- The fixed punch over which a flat blank of 2 mm ferritic stainless is drawn into a half shell.
- Datum: the shell's axis x, lying in the punch's flat base; z up.
- Inside radii of the shell: 86 (x -170 to -161), 83 (-154 to -145), 90 (-133 to 31), 84 (43 to 72), 86 (80 to 170), 84 (178 to 205), joined by cones.
- A boss centred at x 125 has a top 114 x 86 mm at z 100, with a dip to z 87 between x 94 and 148. Its sides have 18 degrees of draft.
- The base rests on a steel block of 375 x 180 mm, open to tools from below only until the block is screwed down on the die's solid plate.
- Binders slide past both long sides, 92 mm from the axis.
- Load: 600 kN downward each stroke, with sheet sliding under pressure and oil.
- One a year. It must be liftable by crane.

Sliding stainless tends to gall, so the surface matters more than strength. The post is five-axis milled from D2, hardened to about 58 HRC, polished and PVD coated. Stress is low: 600 kN over a base of about 65,500 mm² is 9 MPa.

The form follows the shell's inside, with 10 mm radii where bands and cones meet and 6 mm at the ends and round the boss's top, so the sheet bends over no sharp edge at these places. At its widest the post is 90 mm from the axis, 2 mm clear of the binders.

No screw head may mark the sheet. Four M12 threads and two 12 mm dowel holes are therefore in the base, and the screws come up through the block. The threads are cut before hardening.

The post weighs over 30 kg, so each end has a hole 16 mm wide and 30 mm deep for a lifting pin. A blind 18 mm hole goes down into the barrel's crown at x -82. Its rim lies right under the sheet, where a sharp edge would score the shell and chip the coating. The rim is therefore rounded to 2 mm, and polished with the rest of the form before the post is coated.

The part in CadQuery (millimetres):

```python
"""Draw post."""

from math import radians, tan
import cadquery as cq

ROOT_R = 0.5  # where a dowel hole's wall meets its floor
SIDES = (1, -1)


def corners(xs, y):
    return [(x, side * y) for x in xs for side in SIDES]


SHELL_R, SHELL_LEFT, SHELL_RIGHT = 90, -170, 205
# start, end, radius
LIP, NECK, BARREL = (SHELL_LEFT, -161, 86), (-154, -145, 83), (-133, 31, SHELL_R)
WAIST, COLLAR, TAIL = (43, 72, 84), (80, 170, 86), (178, SHELL_RIGHT, 84)
SHELL = [(x, radius) for start, end, radius in (LIP, NECK, BARREL, WAIST, COLLAR, TAIL) for x in (start, end)]
BOSS_X, BOSS, BOSS_R, BOSS_TOP, BOSS_DEPTH, FORM_DRAFT = 125, (114, 86), 20, 100, 42, 18
STEP_FILLET, END_FILLET, BOSS_FILLET = 10, 6, 6
SADDLE = [(84, BOSS_TOP), (94, 87), (148, 87), (158, BOSS_TOP)]  # x, z
FORM_DOWELS = [(-125, 0), (178, 0)]
DOWEL_D, DOWEL_LENGTH, DOWEL_ROOM = 12, 40, 3
SCREWS = corners([-140, 175], 45)  # from below, into threads that are cut before hardening
SCREW_D, PITCH, TAP_DRILL, ENGAGED = 12, 1.75, 10.2, 22
BLIND_X, BLIND_D, BLIND_FLOOR, BLIND_RIM = -82, 18, 52, 2
POST_BAR_Z, POST_BAR_HOLE, FLOOR_R = 45, (16, 30), 2  # holes for lifting pins, and the floors of all loose holes

# The inside of the half shell, about an axis along x, with rounded ends
profile = (
    cq.Sketch()
    .polygon([(SHELL_LEFT, 0), *SHELL, (SHELL_RIGHT, 0), (SHELL_LEFT, 0)])
    .vertices("not (<X or >X)")
    .fillet(STEP_FILLET)
    .reset()
    .vertices("(<X or >X) exc <Y")
    .fillet(END_FILLET)
    .reset()
)
shell = cq.Workplane("XY").placeSketch(profile).revolve(180, (0, 0, 0), (1, 0, 0))

# A drafted pad whose top has the size of the boss, with a saddle and a rounded rim
grow = BOSS_DEPTH * tan(radians(FORM_DRAFT))
base = (
    cq.Sketch()
    .rect(BOSS[0] + 2 * grow, BOSS[1] + 2 * grow)
    .vertices()
    .fillet(BOSS_R + grow)
    .reset()
)
dip = (
    cq.Workplane("XZ")
    .workplane(offset=-BOSS[1])
    .polyline([
        (BOSS_X - BOSS[0], BOSS_TOP + BOSS_DEPTH), (BOSS_X - BOSS[0], BOSS_TOP), *SADDLE,
        (BOSS_X + BOSS[0], BOSS_TOP), (BOSS_X + BOSS[0], BOSS_TOP + BOSS_DEPTH),
    ])
    .close()
    .extrude(2 * BOSS[1])
    .edges("|Y")
    .filter(lambda e: abs(e.Center().x - BOSS_X) < BOSS[0] - 1)
    .fillet(STEP_FILLET)
)
boss = (
    cq.Workplane("XY", origin=(BOSS_X, 0, BOSS_TOP - BOSS_DEPTH))
    .placeSketch(base)
    .extrude(BOSS_DEPTH + 1, taper=FORM_DRAFT)
    .cut(dip)
)
boss = (
    boss.faces()
    .filter(lambda f: f.normalAt().z > 0.5)
    .edges()
    .filter(lambda e: abs(e.Center().y) > 1 or abs(e.Center().x - BOSS_X) > BOSS[0] / 2 - 1)
    .fillet(BOSS_FILLET)
)


def at_foot(edge):
    """Whether an edge runs where the boss meets the shell."""
    middle = cq.Vertex.makeVertex(*edge.positionAt(0.5).toTuple())
    return all(middle.distance(body.val()) < 0.01 for body in (shell, boss))


post = shell.union(boss).edges().filter(at_foot).fillet(STEP_FILLET)

# Holes for lifting pins
bar_d, bar_depth = POST_BAR_HOLE
right_bar = (
    cq.Workplane("YZ", origin=(SHELL_RIGHT, 0, POST_BAR_Z))
    .circle(bar_d / 2)
    .extrude(-bar_depth)
    .edges("<X")
    .fillet(FLOOR_R)
)
left_bar = (
    cq.Workplane("YZ", origin=(SHELL_LEFT, 0, POST_BAR_Z))
    .circle(bar_d / 2)
    .extrude(bar_depth)
    .edges(">X")
    .fillet(FLOOR_R)
)
post = post.cut(right_bar).cut(left_bar)

# Blind hole in the crown
blind = (
    cq.Workplane("XY", origin=(BLIND_X, 0, BLIND_FLOOR))
    .circle(BLIND_D / 2)
    .extrude(BOSS_TOP - BLIND_FLOOR)
    .edges("<Z")
    .fillet(FLOOR_R)
)
# Its rim lies under the sheet, so it is rounded, and polished before coating
post = (
    post.cut(blind)
    .edges()
    .filter(lambda e: abs(e.Center().x - BLIND_X) < BLIND_D / 2 and e.Center().z > SHELL_R - 1)
    .fillet(BLIND_RIM)
)

# Threaded two pitches deeper than the screw goes, drilled three pitches deeper again
threads = cq.Workplane("XY").pushPoints(SCREWS).circle(SCREW_D / 2).extrude(ENGAGED + 2 * PITCH)
drilled = cq.Workplane("XY").pushPoints(SCREWS).circle(TAP_DRILL / 2).extrude(ENGAGED + 5 * PITCH)
post = post.cut(threads).cut(drilled)

# Blind dowel holes in the base
dowels = (
    cq.Workplane("XY")
    .pushPoints(FORM_DOWELS)
    .circle(DOWEL_D / 2)
    .extrude(DOWEL_LENGTH / 2 + DOWEL_ROOM)
    .edges(">Z")
    .fillet(ROOT_R)
)
result = post.cut(dowels)
```
